This tilting plate sets an axial piston pump's stroke, from 18° to 0.5° past zero; nine 22 mm bronze slippers circle on it in oil and press with 30 kN at 250 bar, a quarter more in peaks. From its pivot axis, with the plate square to the shaft, the slippers' plane lies 10.5 mm ahead and their circle, 34 to 35.8 mm in radius round a 30 mm shaft, is centred 5 mm below; two 98 mm shells, 17 mm wide, sit 41.5 mm to each side between cheeks 100.3 mm apart, a 9.9 mm rod ball pushes with 13 kN in the slippers' plane 49.2 mm above, in a channel 34 mm wide through a roof about 53 mm above, and a stop stands 36.3 mm ahead, from 28 mm up. The shaft's front bearing, 62 mm across, begins 45 mm ahead. At full tilt a 26 mm coil spring parallel to the shaft ends 44 mm above and 16.5 mm ahead; 6,000 a year.

A flat face, two journals and an arm in one stiff piece suit a sand casting. GJS-600 can be nitrided, and the face and journals are ground before that and lapped after it.

The pressing pistons are all on one side, so one shell takes about 22 kN. If 50 mm of its arc bears, that is 22,000 / (17 × 50) = 26 MPa.

The shaft hole is about 43 mm at the face, because the slippers come within 23 mm of the centre. It widens toward the back, on the side where the shaft sweeps as the plate tilts.

A 28 mm wide arm carries the rod's half-round socket. Two small heels meet the stop and are milled. Left as cast, an error of 0.5 mm at 34 mm from the pivot would shift the stop by 0.8°, and the pump might never reach zero.

The spring's seat is roof-shaped: its upper half falls away by 35°, so the end coil can rock over as the plate swings. An oval spigot keeps the coil in place.

The model, in CadQuery:

```python
"""Cradle."""

from math import radians, tan
import cadquery as cq

STOCK, DRAFT = 2.5, 1.5  # castings: machining stock, degrees
PLAY = 0.03
SWASH = 18
PIVOT_X = 72
PIVOT_Z = 5  # the cradle's axis lies above the shaft's, so that the pistons' thrust strokes the pump up
SOLE = 12
CRADLE_BACK, CRADLE_H, CRADLE_TOP, CRADLE_W, CRADLE_SIDE, CRADLE_END = 33.5, 49, 54, 50, 24, 16
CRADLE_ROOF = 55  # beside its arm it stays so near the shaft's axis at full stroke
BACK_SLOPE = 3  # degrees: thick under the spring's seat, and clear of the front bearing below
ARM_H, ARM_BACK_H, ARM_W, ROD_ARM = 61.5, 52, 14, 54
JOURNAL_R = 49
JOURNAL_Y = 31
CRADLE_R = JOURNAL_R - PLAY
BIAS_Z = 49
BIAS_SEAT_X = 55.5
BIAS_DISH, BIAS_DISH_Z, BIAS_FILLET = (19, 24, 14), 45, 5  # radii and depth; it runs out flat into the shaft's hole
BIAS_ROCK = 35  # degrees: above the spring's axis its seat falls away, so that the end coil rocks as the cradle swings
BIAS_SPIGOT, BIAS_SPIGOT_H, BIAS_FOOT = (16, 6), 7, 3  # an oval, which locates the coil in the plane of the swing
SHAFT_HOLE_R, SHAFT_HOLE_SWEEP = 21, 8  # it widens toward the back, on the side where the shaft sweeps
HEELS, HEEL_D, HEEL_H = [(39, -25.5), (39, 25.5)], 9, 4  # milled pads that meet the housing's stop
SOCKET_R = 5
STOP_Y = 30


def turn_y(angle):
    """A turn about the y axis."""
    return cq.Location((0, 0, 0), (0, 1, 0), angle)


SHAFT = turn_y(SWASH) * cq.Location((0, 0, -PIVOT_X))  # in the cradle: z along the shaft, x up
JOURNAL_AT = (SHAFT * cq.Location((PIVOT_Z, 0, PIVOT_X))).toTuple()[0]  # in the cradle


def cradle_casting():
    """The origin lies on the shaft's axis at full tilt, not on the pivot axis, which is at JOURNAL_AT.

    x points up the plate and -z ahead, with the sliding face at z = -SOLE; it is drawn from the sand toward +z.
    """
    top = STOCK - SOLE
    half = [(CRADLE_TOP, CRADLE_END), (CRADLE_SIDE, CRADLE_W + STOCK), (-CRADLE_SIDE, CRADLE_W + STOCK), (-CRADLE_H, CRADLE_END)]
    outline = cq.Sketch().polygon([*half, *[(x, -y) for x, y in half[::-1]], half[0]]).vertices().fillet(6)
    cradle = cq.Workplane("XY", origin=(0, 0, top)).placeSketch(outline).extrude(-45, taper=DRAFT)

    # journals at the sides, a sloping back between them
    back = cq.Location((0, 0, -CRADLE_BACK)) * turn_y(BACK_SLOPE)
    recess = (
        cq.Workplane(cq.Plane(back * cq.Location((0, 0, -30))))
        .rect(140, 2 * (JOURNAL_Y + 2))
        .extrude(30, taper=DRAFT)
        .faces(">Z")
        .edges()
        .fillet(2)
    )
    envelope = (
        cq.Workplane("XZ", origin=JOURNAL_AT)
        .circle(JOURNAL_R + STOCK)
        .extrude(60, both=True)
        .union(cq.Workplane(cq.Plane(back)).box(130, 120, CRADLE_BACK, centered=(True, True, False)))
        .cut(recess)
    )
    cradle = cradle.intersect(envelope)

    # room beside the arm
    roof = (
        cq.Sketch()
        .push([(CRADLE_ROOF + 15, side * STOP_Y) for side in (-1, 1)])
        .rect(30, 40)
        .reset()
        .vertices()
        .fillet(10)
    )
    cradle = cradle.cut(cq.Workplane(cq.Plane(SHAFT)).placeSketch(roof).extrude(2 * PIVOT_X))

    # arm
    sections = [
        cq.Sketch()
        .push([((h + 36) / 2, 0)])
        .rect(h - 36, 2 * w)
        .reset()
        .vertices()
        .fillet(6)
        .moved(cq.Location((0, 0, z)))
        for z, h, w in ((top, ARM_H + 0.5, ARM_W), (-CRADLE_BACK, ARM_BACK_H, ARM_W - 1))
    ]
    cradle = cradle.union(cq.Workplane("XY").placeSketch(*sections).loft())

    # shaft's hole
    shaft_hole = (
        cq.Workplane("XY", origin=(0, 0, top))
        .circle(SHAFT_HOLE_R)
        .workplane(offset=-CRADLE_BACK - HEEL_H - top)
        .center(-SHAFT_HOLE_SWEEP / 2, 0)
        .circle(SHAFT_HOLE_R + 1 + SHAFT_HOLE_SWEEP / 2)
        .loft()
    )
    cradle = cradle.cut(shaft_hole)

    # spring's seat
    seat = SHAFT * cq.Location((BIAS_Z, 0, BIAS_SEAT_X)) * cq.Location((0, 0, 0), (1, 0, 0), 180)
    dish = cq.Workplane(obj=cq.Solid.makeCone(*BIAS_DISH)).faces("<Z").edges().fillet(BIAS_FILLET)
    for angle in (0, BIAS_ROCK):
        cradle = cradle.cut(dish.val().moved(seat * turn_y(angle) * cq.Location((BIAS_DISH_Z - BIAS_Z, 0, 0))))

    # spigot, with a fillet round its foot
    x, y, z = seat.toTuple()[0]
    length, width = BIAS_SPIGOT
    narrowing = 2 * 2 * BIAS_SPIGOT_H * tan(radians(DRAFT))
    spigot = (
        cq.Workplane("XY", origin=(x, y, z + BIAS_SPIGOT_H))
        .slot2D(length, width)
        .workplane(offset=-2 * BIAS_SPIGOT_H)
        .slot2D(length - narrowing, width - narrowing)
        .loft()
        .faces("<Z")
        .edges()
        .fillet(1.5)
    )
    foot = cq.selectors.BoxSelector(
        (x - length / 2 - 2, y - width / 2 - 2, z - 1.2),
        (x + length / 2 + 2, y + width / 2 + 2, z + 6),
        boundingbox=True,
    )
    cradle = cradle.union(spigot).edges(foot).fillet(BIAS_FOOT)

    for x, y in HEELS:
        heel = cq.Solid.makeCone(HEEL_D / 2 - 0.2, HEEL_D / 2 + 0.1, HEEL_H + 2, pnt=cq.Vector(x, y, -CRADLE_BACK - HEEL_H - 2))
        cradle = cradle.union(cq.Workplane(obj=heel))
    return cradle


# journals and sliding face
turned = (
    cq.Workplane("XZ", origin=JOURNAL_AT)
    .circle(CRADLE_R)
    .extrude(CRADLE_W, both=True)
    .union(cq.Workplane("XY", origin=JOURNAL_AT).box(140, 2 * JOURNAL_Y, 2 * JOURNAL_R))
)
cradle = (
    cradle_casting()
    .intersect(turned)
    .cut(cq.Workplane("XY", origin=(0, 0, -SOLE)).rect(160, 140).extrude(2 * STOCK))
)

# rod's socket
cradle = cradle.cut(cq.Workplane("XY", origin=(ROD_ARM, 0, -SOLE)).sphere(SOCKET_R))

# heels, milled to height
cradle = cradle.cut(
    cq.Workplane("XY", origin=(0, 0, -CRADLE_BACK - HEEL_H)).pushPoints(HEELS).circle(HEEL_D / 2 + 1).extrude(-3)
)

result = cradle
```
